Three small cameras in a robotic mower's head have to look ahead in one line and stay there through years of vibration. Please design what holds them.

Take the middle lens axis as x 0, z 0, and the front shoulder of the camera bodies as y 0, with y to the rear. Each camera weighs 5 g and has a body 15 × 15 × 7 mm behind that plane and a 10 mm barrel reaching 9.6 mm forward. The axes are 39 mm apart. The cameras are bonded in.

The head offers two seats, 6.2 mm across, facing up at z −9, x ±19.5, y 6.8, bored for 2.2 mm tapping screws driven from above. The front wall is at y −7.5, the side walls at x ±53, and the floor rises to z −8 at x ±50. Pillars at x ±20 begin at y 15 and rise to z −7. The set is lowered in and pushed forward, so that the barrels enter 12.6 mm holes in the front wall, one on each lens axis. Damp air, no direct spray. We need 50,000 a year.

The cameras weigh 15 g together, so position matters more than strength. One flat plate with all three holes pierced in the same die keeps the lenses in line and 39 mm apart. At 50,000 a year a progressive die pays, and 5052-H32 aluminium, 1.21 mm thick, bends well and doesn't rust.

The plate is 98 × 17 mm and lies in front of the bodies, which are bonded to its back. The holes are 10.2 mm for the 10 mm barrels.

Two feet, 10 mm wide, fold back between the camera bodies onto the seats. They end at y 11.3, clear of the pillars. The inside bend radius equals the thickness. A 2 mm notch on either side of each foot runs up past the bend, so the fold doesn't tear or distort the plate. The screw holes are 2.6 mm, which gives the 2.2 mm screws some room to square the set up before tightening.

CAD program (CadQuery, mm):

```python
"""Camera bracket. The brief's zero point lies at x 0, y -86.79, z 258 here; the axes point the same way."""

import cadquery as cq

LENS_Z = 258
LENS_PITCH = 39
CAMERA_SCREWS = [(19.5, -80), (-19.5, -80)]
CAMERA_Y = -88
CAMERA_FOOT_Z = 249
BRACKET_T = 1.21
FOOT_HOLE = 2.6
CAMERA_PLATE, LENS_HOLE, TAB, RELIEF, TAB_ROOT, TAB_END = [(-49, 250.5), (49, 250.5), (49, 267.5), (-49, 267.5)], 10.2, 10, 2, 253, -75.5
LENSES_X = (-LENS_PITCH, 0, LENS_PITCH)

t, y, z = BRACKET_T, CAMERA_Y, CAMERA_FOOT_Z

# upright plate with the lens holes
bracket = (
    cq.Workplane("XZ", origin=(0, y, 0))
    .polyline(CAMERA_PLATE).close()
    .pushPoints([(x, LENS_Z) for x in LENSES_X]).circle(LENS_HOLE / 2)
    .extrude(-t)
)

for x, hole_y in CAMERA_SCREWS:
    # relief beside the tab
    relief = (
        cq.Workplane("XZ", origin=(0, y, 0))
        .center(x, TAB_ROOT - 2)
        .rect(TAB + 2 * RELIEF, 4)
        .extrude(2 * t, both=True)
    )
    # bent tab
    tab = (
        cq.Workplane("YZ", origin=(x - TAB / 2, 0, 0))
        .moveTo(y, TAB_ROOT)
        .lineTo(y, z + 2 * t)
        .tangentArcPoint((2 * t, -2 * t))
        .lineTo(TAB_END, z)
        .lineTo(TAB_END, z + t)
        .lineTo(y + 2 * t, z + t)
        .tangentArcPoint((-t, t))
        .lineTo(y + t, TAB_ROOT)
        .close()
        .extrude(TAB)
    )
    # screw hole in the foot
    hole = cq.Workplane("XY", origin=(x, hole_y, z - 1)).circle(FOOT_HOLE / 2).extrude(3)
    bracket = bracket.cut(relief).union(tab).cut(hole)

result = bracket
```
